Under each of two arms of a model aircraft hangs a motor that pushes up with 20.5 N and twists with 0.42 N m; this piece closes the arm's underside and takes the motor's base. All lengths run inward from the arm's tip: two upright 3 mm side frames, 36 mm apart inside and 42 outside, have notches 3 mm deep for tabs at 56–76, 118–138 and 180–200 mm, and a 3 mm stiffening pad, itself tabbed into the frames, lies on top from 0 to 43 mm. The motor's axis is at 20 mm, with M3 threads on diagonal pairs 19 and 25 mm apart and a 6.5 mm shaft clip that must turn freely. Three 2.6 mm leads enter the arm between 66 and 88 mm; the covered length is 217 mm, and use is dry.

Thrust presses the motor against this plate and the plate against the pad, so the glue between them is squeezed and not peeled. That allows a simple routed plate of 3 mm plywood.

Four 3.4 mm holes match the motor's threads, and a 9 mm hole gives the turning clip 1.25 mm all round. The twist puts about 0.42 / (4 × 0.011) = 10 N on each screw. A small slot lies behind the motor holes.

The first 56 mm have no tabs. There the plate fits between the frames, and the pad's own tabs carry the load into them. Further in, three tabs on each side lock the plate.

Three windows, 24 mm wide, leave rails of 6 mm and cross bars of 10 mm. The first begins at 56 mm and ends at 103 mm, so the motor leads pass up through it without a hole of their own.

The part in CadQuery (millimetres):

```python
"""Arm bottom: x runs inward from the arm's tip, and the face at z = 3 looks down, to the motor."""

import math

import cadquery as cq

PLY = 3
PLAY = 0.1  # on each side of a tab or slot, for the glue
RELIEF = 1.1  # radius cut into inside corners, so that square edges seat behind a 2 mm cutter
OPEN = 4  # how far an open cut runs out past the edge
M3_CLEAR = 3.4
ARM_HALF = 21
ARM_WINDOW_R = 3
LADDER_HALF = 12
BELLY_LENGTH, BELLY_TABS = 217, [(56, 76), (118, 138), (180, 200)]
BELLY_WINDOWS = [(56, 103, LADDER_HALF), (113, 156, LADDER_HALF), (166, 207, LADDER_HALF)]
PAD_SLOT = (33, 38, 3.5)
MOTOR_FROM_TIP = 20
MOTOR_HOLES = [
    (pitch / 2 * math.cos(math.radians(angle)), pitch / 2 * math.sin(math.radians(angle)))
    for angle, pitch in ((45, 25), (135, 19), (225, 25), (315, 19))
]
MOTOR_CLIP_HOLE = 9


def window(start, end, half, radius):
    return (
        cq.Workplane("XY")
        .center((start + end) / 2, 0)
        .rect(end - start, 2 * half)
        .extrude(PLY)
        .edges("|Z")
        .fillet(radius)
    )


def notch(x0, x1, y0, y1):
    """Room for a tab, with a relief in each corner."""
    return (
        cq.Workplane("XY")
        .center((x0 + x1) / 2, (y0 + y1) / 2)
        .rect(x1 - x0, y1 - y0)
        .extrude(PLY)
        .rarray(x1 - x0 - RELIEF * 1.2, y1 - y0 - RELIEF * 1.2, 2, 2)
        .circle(RELIEF)
        .extrude(PLY)
    )


def tabbed(start, end, half, tabs):
    """A plate that lies between two trusses and reaches through them with its tabs."""
    stops = [start - OPEN, *[t for tab in tabs for t in tab], end + OPEN]
    gaps = [(a, b) for a, b in zip(stops[::2], stops[1::2]) if b - a > OPEN + PLAY]
    plate = cq.Workplane("XY").center((start + end) / 2, 0).rect(end - start, 2 * half).extrude(PLY)
    for a, b in gaps:
        plate = plate.cut(notch(a, b, half - PLY, half + OPEN))
        plate = plate.cut(notch(a, b, -half - OPEN, PLY - half))
    return plate


def motor_holes():
    return (
        cq.Workplane("XY", origin=(MOTOR_FROM_TIP, 0, 0))
        .circle(MOTOR_CLIP_HOLE / 2)
        .pushPoints(MOTOR_HOLES)
        .circle(M3_CLEAR / 2)
        .extrude(PLY)
    )


plate = tabbed(0, BELLY_LENGTH, ARM_HALF, BELLY_TABS)
plate = plate.cut(motor_holes()).cut(window(*PAD_SLOT, RELIEF))
for w in BELLY_WINDOWS:
    plate = plate.cut(window(*w, ARM_WINDOW_R))

result = plate
```
